- Braces the two posts of a chair's side frame, below the armrest.
- Neighbours: posts of flat 6063 aluminium tube, 40 mm wide across the chair and 14 mm thick in the side view.
- Datum: the front post's centre line where the brace meets it. The rear meeting point is 500 mm behind and 70 mm above.
- The posts run on past both joints and must stay whole. Going up, the front one leans rearward 23.5° from plumb, the rear one 8°.
- Load: a push on the chair's back puts up to 205 N on the rear post, which the brace shares with the front post.
- It is seen from the side, together with a gently arched armrest above.
- Stands in the rain; no water may stay inside.
- Yearly need: 40,000.

Because the posts run through, this brace is cut to fit between their inner faces. Each end follows the slope of its post and can be welded all round.

I use 40 × 14 mm extruded 6063 tube, which matches the posts' width. It is rolled to an arc of 1,250 mm radius, to go with the arched armrest. An arc bends under a pull along its chord, but here it rises only about 24 mm from the chord. So 205 N gives 205 × 24 = 4.9 Nm, or about 6 MPa on a modulus of 890 mm³. Looks can decide the curve.

The posts' faces close both ends of the tube, and its three cavities don't connect. Each therefore gets two 8 mm holes of its own in the underside, one 10 mm from each post, just clear of the weld. The holes let air out during welding and rain out afterwards. Both ends need them, because the arc slopes down to the front post and falls again behind its crown. With holes only at the front, 26 mm up the slope from the post, about 1.3 ml would stay in each cavity: some over 7 mm deep at the front post, and some 2 mm deep at the rear post. Nor would 3 mm holes run freely, because surface tension can hold about 9 mm of water in and above them. In 8 mm holes it holds only about 2 mm, which is the thickness of the wall, so a drop or two stays at each end of a cavity and can dry out through the hole. Even the full 4.9 Nm would give only about 10 MPa across the holes, on a modulus of about 500 mm³.

CAD program (CadQuery, mm):

```python
"""Lower arm. x runs across the chair, y rearward and z up; the brief's datum is at y = -185.4, z = 482.2."""

from math import acos, cos, degrees, radians, sin
import cadquery as cq


def ahead(point, length, angle):
    """The (y, z) that lies so far from a point, at an angle above the rearward horizontal."""
    return point[0] + length * cos(radians(angle)), point[1] + length * sin(radians(angle))


TUBE_W, TUBE_T, TUBE_R = 40, 14, 1
TUBE_WALL, TUBE_EDGE, TUBE_WEB, CAVITY_R = 1.9, 3, 1.4, 0.5  # three cavities
GROOVE_X, GROOVE_R = 6.4, 0.6
CAVITY_X = (TUBE_W - 2 * TUBE_EDGE + TUBE_WEB) / 3
CAVITY = (CAVITY_X - TUBE_WEB, TUBE_T - 2 * TUBE_WALL)
VENT_D = 8  # vents for welding and drains for rain; surface tension would block smaller ones
POSTS = [((-132, 605), (-232, 375)), ((311, 522), (326, 625))]  # straight centre lines, front and rear
ARM_R = 1250
LOWER_ARM = ((235, 555), -184, 312)
ARM_DRAINS = (11.6, 14.3)  # from the arc's front and rear ends: 10 from each post, along the underside

crown, front_y, rear_y = LOWER_ARM
centre = (crown[0], crown[1] - ARM_R)
front, rear = (degrees(acos((y - crown[0]) / ARM_R)) for y in (front_y, rear_y))


def tube_section():
    cavity = cq.Sketch().rect(*CAVITY).vertices().fillet(CAVITY_R).reset()
    return (
        cq.Sketch()
        .rect(TUBE_W, TUBE_T)
        .vertices()
        .fillet(TUBE_R)
        .reset()
        .rarray(2 * GROOVE_X, TUBE_T, 2, 2)
        .circle(GROOVE_R, mode="s")
        .reset()
        .rarray(CAVITY_X, 1, 3, 1)
        .each(lambda loc: cavity.moved(loc), mode="s")
        .reset()
    )


def past(post):
    """What is cut off a tube's end: all that lies just behind a post's inner face."""
    (y0, z0), (y1, z1) = post
    plane = cq.Plane(
        origin=(0, (y0 + y1) / 2, (z0 + z1) / 2), xDir=(1, 0, 0), normal=(0, z1 - z0, y0 - y1)
    )
    return (
        cq.Workplane(plane)
        .workplane(offset=-TUBE_T / 2)
        .rect(2 * TUBE_W, 2 * TUBE_W)
        .extrude(TUBE_W)
    )


# The tube's section at the front end, bent about the arm's centre
arm = (
    cq.Workplane(
        cq.Plane(
            origin=(0, *ahead(centre, ARM_R, front)),
            xDir=(1, 0, 0),
            normal=(0, sin(radians(front)), -cos(radians(front))),
        )
    )
    .placeSketch(tube_section())
    .revolve(front - rear, (1, ARM_R, 0), (0, ARM_R, 0))
)

for post in POSTS:
    arm = arm.cut(past(post))

# Drains from the cavities through the underside
for drain in (front - degrees(ARM_DRAINS[0] / ARM_R), rear + degrees(ARM_DRAINS[1] / ARM_R)):
    drains = (
        cq.Workplane(
            cq.Plane(
                origin=(0, *ahead(centre, ARM_R, drain)),
                xDir=(1, 0, 0),
                normal=(0, -cos(radians(drain)), -sin(radians(drain))),
            )
        )
        .rarray(CAVITY_X, 1, 3, 1)
        .circle(VENT_D / 2)
        .extrude(TUBE_T)
    )
    arm = arm.cut(drains)

result = arm
```
